Both ends of a floor sweeper's spray bar must be closed for good against water at 150 bar and 50 °C, which takes 40,000 of these parts a year. Measured outward from the port's floor, where a 6.7 mm bore arrives, the port is 7.5 mm across for 5 mm and then widens to 8.5 mm by 6.5 mm. A 5 × 1.5 mm O-ring and a backup ring 1 mm thick seal in the 7.5 mm length, and a 4 mm steel pin, 4.25 mm over its ridges, crosses the port's axis at 10.5 mm and takes the thrust of 663 N.

Pressure only pushes this part outward, so it needs a seal at one end and a good seat for the pin at the other. A stub 5.1 mm across and 2.8 mm long carries both rings. It leaves 1.2 mm of room for the 1.5 mm cord, a squeeze of 20 per cent. Behind it a 7.3 mm land backs the rings, and an 8.3 mm body fills the wider mouth.

The back ends on the pin's axis, with a half-round saddle of 4.3 mm. The pin so bears over its width, at about 21 MPa, and keeps the part from turning.

It is injection moulded in PA6-GF30. A 2.8 mm hole from the tip, 5.5 mm deep, avoids a thick core. The mould parts near the back, so no seam crosses the seal.

The part in FreeCAD (millimetres):

```python
"""End plug. Heights run outward from its tip, which points into the bore and stands 0.1 outward of the port's floor; a cross pin lies in the saddle in its back.

END_PORT_X and END_PIN_X are measured from the middle of the spray bar, whose port has its floor at 99."""

import FreeCAD as App
import Part
from FreeCAD import Vector

PLUG_PIN_RIDGE_D = 4.25
SMALL_ROOM = 1.2
STUB_L = 2.8
PLUG_PLAY = 0.2
PORT_D = 7.5  # the port's diameter where the rings seal
END_MOUTH_D = 8.5
END_PORT_X = (99, 104)
END_PIN_X = 109.5


def lathe(profile):
    """Revolves a profile of (radius, height) about the Z axis."""
    points = [Vector(r, 0, z) for r, z in profile]
    section = Part.Face(Part.makePolygon(points + points[:1]))
    return section.revolve(Vector(0, 0, 0), Vector(0, 0, 1), 360)


def stub_profile(port_d):
    """From its tip: the stub that carries a small O-ring and its backup ring in a port of that diameter, and the shoulder behind them."""
    r = port_d / 2 - SMALL_ROOM
    return [(r - 0.2, 0), (r, 0.3), (r, STUB_L), ((port_d - PLUG_PLAY) / 2, STUB_L)]


END_PLUG_X = END_PORT_X[0] + 0.1
SADDLE_D = PLUG_PIN_RIDGE_D + 0.05

land, body = (PORT_D - PLUG_PLAY) / 2, (END_MOUTH_D - PLUG_PLAY) / 2
step, saddle, pin = END_PORT_X[1] - END_PLUG_X, END_PIN_X - END_PLUG_X, SADDLE_D / 2
plug = lathe([(0, 5.5), (1.3, 5.5), (1.4, 0), *stub_profile(PORT_D), (land, step + 0.2), (body, step + 1.7), (body, saddle - 2.5), (body - 0.1, saddle), (0, saddle)])
plug = plug.cut(Part.makeCylinder(pin, 2 * body, Vector(0, -body, saddle), Vector(0, 1, 0)))

result = plug.removeSplitter()
Part.show(result)
```
